Two of these stand on a robot's base plate, before and behind its batteries, and hold up the bridge that carries the upper body.

Datum: plate top z = 0; x = 0 is the plane of the bridge lap's inner face, x pointing away from the batteries; y = 0 is the middle.
- Bridge: a 5 mm lap lies against x = 0 from z = 169 up, with M6 screws from outside at z = 182, y = 0 and ±95. Its inner bend begins at z = 195.7.
- Base plate: M6 threads at x = 16, y = ±95.
- Struts: at the front leg, one from each outer lap screw slopes down to the base plate at x = 103; the two hold the bridge fore and aft and take the level part of a push.
- Battery box wall at x = −4 up to z = 110; battery at x = −7 up to z = 171.5. No tool reaches behind the lap.
- Load: a 150 N push on the handhold, 1.1 m above the plate, presses one leg with about 980 N and lifts the other with 590 N.
- 200 a year.

The gap to the battery box is only 4 mm, so the leg is a sheet: 3 mm aluminium 5052-H32, laser-cut and bent once into an angle 216 mm wide. The upright is 195 mm high and ends just below the bridge's bend. The foot turns outward, away from the batteries, where a key reaches its two screws.

Lift decides the thickness. It bends the foot between screw and upright: 590 N × 17.5 mm = 10.3 N m. If a 45 mm strip at each screw carries it, that is 76 MPa, against a yield of about 195 MPa. Pressed down, the upright buckles only near 8.8 kN.

Three 8.7 mm holes take M6 press nuts, since nobody can hold a loose nut behind the lap. They sit above the battery's top.

The model, in FreeCAD:

```python
"""Bridge leg."""

import math

import FreeCAD as App
import Part
from FreeCAD import Vector

PLATE_Z = 78
PLATE_T = 8
PLATE_TOP = PLATE_Z + PLATE_T
SHEET = 3  # frame sheet, bent at a radius of one thickness
BRIDGE_TOP = 293
BRIDGE_FOOT = 28
LEG_W = 216
LEG_TOP = BRIDGE_TOP - 12
LEG_HOLES = [(y, BRIDGE_TOP - 25) for y in (-95, 0, 95)]
LEG_FOOT = (16, 95)
CLEAR = {3: 3.4, 4: 4.5, 5: 5.5, 6: 6.6}
CLINCH = {3: (4.2, 6.3, 1.5), 4: (5.4, 7.9, 2), 5: (6.4, 8.7, 2), 6: (8.7, 11, 4)}  # hole, body, height
SIDES = (1, -1)


def folded(height, foot, t, start, end):
    """An L of sheet, bent at a radius of t, from start to end along y."""
    def at(x, z):
        return Vector(x, start, z)

    inner, outer = t, 2 * t
    cx, cz = inner, t + inner  # centre of the bend
    c = math.sqrt(0.5)
    profile = Part.Wire([
        Part.LineSegment(at(0, height), at(0, cz)).toShape(),
        Part.Arc(at(0, cz), at(cx - inner * c, cz - inner * c), at(cx, t)).toShape(),
        Part.LineSegment(at(cx, t), at(foot, t)).toShape(),
        Part.LineSegment(at(foot, t), at(foot, 0)).toShape(),
        Part.LineSegment(at(foot, 0), at(cx, 0)).toShape(),
        Part.Arc(at(cx, 0), at(cx - outer * c, cz - outer * c), at(-t, cz)).toShape(),
        Part.LineSegment(at(-t, cz), at(-t, height)).toShape(),
        Part.LineSegment(at(-t, height), at(0, height)).toShape(),
    ])
    return Part.Face(profile).extrude(Vector(0, end - start, 0))


LEG_SCREWS = [Vector(-SHEET, y, z - PLATE_TOP) for y, z in LEG_HOLES]
LEG_FEET = [Vector(LEG_FOOT[0], side * LEG_FOOT[1], 0) for side in SIDES]


def make_bridge_leg():
    t = SHEET
    leg = folded(LEG_TOP - PLATE_TOP, BRIDGE_FOOT, t, -LEG_W / 2, LEG_W / 2)
    holes = [Part.makeCylinder(CLINCH[6][0] / 2, t, p, Vector(1, 0, 0)) for p in LEG_SCREWS]
    holes += [Part.makeCylinder(CLEAR[6] / 2, t, p) for p in LEG_FEET]
    return leg.cut(holes)


result = make_bridge_leg()
Part.show(result)
```
